Job: the soft pad at each end of a pull-up bar, which presses on the painted side trim of a doorway and keeps the frame from turning.

All positions are from the middle of the bar:
- The bar is a 25 mm steel tube that ends at 445 mm. A cap closes the end and backs the pad.
- The trim is 70 mm wide. Its inner edge lies anywhere from 305 to 370 mm, depending on the door.
- A hand grip, 40 mm across and 85 mm long, sits inboard of the pad. An arm at 192.5 mm limits how far in it can go.

The pad must meet the trim before the grip does. It takes up to 760 N across the wall, and must not turn or creep along the tube. 200,000 a year, two per product.

Foam tube does this with one cut: extruded NBR, sawn to length, with no mould. The 23 mm bore is stretched over the 25 mm tube, and that grip holds the pad without glue.

At 50 mm across, the pad stands 5 mm beyond the hand grip, so it reaches the trim first.

It is 140 mm long and covers the bar from 305 to 445 mm. On the widest door the trim runs from 370 to 440 mm, and on the narrowest from 305 to 375 mm, all of it under the pad. A pad of 80 mm would do for the widest door, but on the narrowest only 10 mm of it would bear on the trim. That is too little: 760 N on at most 10 x 50 mm is 1.5 MPa, which crushes soft foam by far more than 5 mm, and the hand grip would then press on the trim too. With the longer pad the hand grip sits at 220 to 305 mm, inboard of the trim on every door and still 15 mm clear of the arm, a 25 mm tube whose side is at 205 mm. Hold and wear on narrow doors need a test.

The part in FreeCAD (millimetres):

```python
"""End pad, along z: z = 0 is its inboard end, 305 mm from the middle of the bar."""

import FreeCAD as App
import Part
from FreeCAD import Vector

TUBE_D = 25
FOAM_BORE = TUBE_D - 2  # stretched onto the tube
PAD_D, PAD_L = 50, 140  # covers the whole trim on the narrowest and the widest door

pad = Part.makeCylinder(PAD_D / 2, PAD_L)
bore = Part.makeCylinder(FOAM_BORE / 2, PAD_L + 2, Vector(0, 0, -1))

result = pad.cut(bore)
Part.show(result)
```
